- Ties a sliding weight to the toothed belt that shakes it. Datum: the weight's top; x toward the mast, y up, z across from the middle, to the right as one faces the mast.
- The weight's top ends at x = -10 and -45. M6 threads at x = -22, z = 14 and -5, 9.5 mm deep.
- Belt: HTD 5M, 25 mm wide, centred on x = 11.5. The roots of its teeth lie at z = 23.3 and the teeth point to the middle. The return strand's teeth reach z = -21. A separate plate will press on the belt's back.
- Peak belt force 600 N.
- End buffers, 28 mm across and 22 mm at their ends, at x = 9.5, z = 0. With the weight lowest, one touches at y = 27; the other is at y = 317. Travel 260 mm. A blow is 29 J over 12 mm.
- Inductive sensors, 4 mm range on steel, end at x = 26 and must see it pass.
- Outdoors; 3 a year.

The sensors choose the material. The nose passes them at 2 mm, and on aluminium their 4 mm range would shrink to less than half. S235, zinc plated, also adds useful moving mass. Outline and teeth are milled in one set-up.

- The nose spans y 27 to 57, so its two faces meet the buffers exactly 260 mm apart.
- It is 37.3 mm thick, from the belt's face at z = 23.3 to z = -14, which covers the whole buffer and leaves 7 mm to the return strand.
- Six grooves hold the belt, 100 N a tooth at peak. Two M4 threads beside them take the pressing plate.
- Two M6 screws run down through the full 57 mm into the weight. A buffer blow averages 29 J / 12 mm = 2,400 N, and peaks at twice that, 4,800 N, if the force rises evenly with the stroke. The peak levers about the foot's far edge, 54.5 mm against 23 mm, and puts 5,700 N on each screw; M6 in A2-70 yields at 9,000 N. That is why the foot reaches back to x = -45.
- An 8.5 mm radius eases the inner corner under the nose.

The model, in CadQuery:

```python
"""Belt anchor. x toward the mast, y up from the weight, z = 0 on the toothed face, which is z = 23.3 in the brief."""

import math
import cadquery as cq

HTD5 = dict(pitch=5, teeth=30, back=1.17, land=0.57, tooth=(3, 1.8, 2.06), groove=(3.3, 2.4, 2.2), width=25)
EXCITER_R = HTD5["pitch"] * HTD5["teeth"] / (2 * math.pi)
WEIGHT_T = 45
WEIGHT_GROOVE = 10
ANCHOR_NOSE, ANCHOR_FROM, ANCHOR_TO, ANCHOR_BACK, ANCHOR_FOOT = 24, 27, 57, 30, 15  # ties the weight to the belt
ANCHOR_SIDE, ANCHOR_FAR = HTD5["land"] - EXCITER_R, 14
ANCHOR_SCREW_Y, ANCHOR_SCREW_DEPTH = (-14, 5), -22
ANCHOR_GROOVE, ANCHOR_GROOVE_END = 3, 1.5
CLAMP_SCREW_LEVELS = (34, 50)
CLAMP_SCREW_DEPTH = -8
METRIC = {3: (0.5, 3.4, 5.5, 2.5, 6.5), 4: (0.7, 4.5, 7, 3, 8), 5: (0.8, 5.5, 8.5, 4, 9.5), 6: (1, 6.6, 10, 5, 11), 8: (1.25, 9, 13, 6, 15), 10: (1.5, 11, 16, 8, 18)}
POINT = 0.3  # height of a drill's point, per diameter


def tapped(size, depth, spare=3):
    """A blind thread; the tap drill goes some pitches deeper."""
    core = size - METRIC[size][0]
    end = depth + spare * METRIC[size][0]
    return (
        cq.Workplane("XZ")
        .polyline([(0, 0), (size / 2, 0), (size / 2, -depth), (core / 2, -depth), (core / 2, -end), (0, -end - POINT * core)])
        .close()
        .revolve(360, (0, 0), (0, 1))
    )


ANCHOR_TEETH = [ANCHOR_FROM + (k + 0.5) * HTD5["pitch"] for k in range((ANCHOR_TO - ANCHOR_FROM) // HTD5["pitch"])]

thick, front = ANCHOR_FAR - ANCHOR_SIDE, -WEIGHT_GROOVE
anchor = (
    cq.Workplane("XY")
    .polyline([(-WEIGHT_T, 0), (front, 0), (front, ANCHOR_FROM), (ANCHOR_NOSE, ANCHOR_FROM), (ANCHOR_NOSE, ANCHOR_TO),
               (-ANCHOR_BACK, ANCHOR_TO), (-WEIGHT_T, ANCHOR_FOOT)])
    .close()
    .extrude(-thick)
    .edges("|Z")
    .edges(cq.selectors.NearestToPointSelector((front, ANCHOR_FROM, -thick / 2)))
    .fillet(8.5)
)

grooves = (
    cq.Workplane("XY")
    .pushPoints([(ANCHOR_NOSE, y) for y in ANCHOR_TEETH])
    .slot2D(2 * (ANCHOR_NOSE + ANCHOR_GROOVE_END) + ANCHOR_GROOVE, ANCHOR_GROOVE)
    .extrude(-HTD5["groove"][2])
)
anchor = anchor.cut(grooves)

for y in CLAMP_SCREW_LEVELS:
    anchor = anchor.cut(tapped(4, 9.5).translate((CLAMP_SCREW_DEPTH, y, 0)))

screws = (
    cq.Workplane("XZ", origin=(0, ANCHOR_TO, 0))
    .pushPoints([(ANCHOR_SCREW_DEPTH, ANCHOR_SIDE - y) for y in ANCHOR_SCREW_Y])
    .circle(METRIC[6][1] / 2)
    .extrude(ANCHOR_TO)
)
anchor = anchor.cut(screws)

result = anchor
```
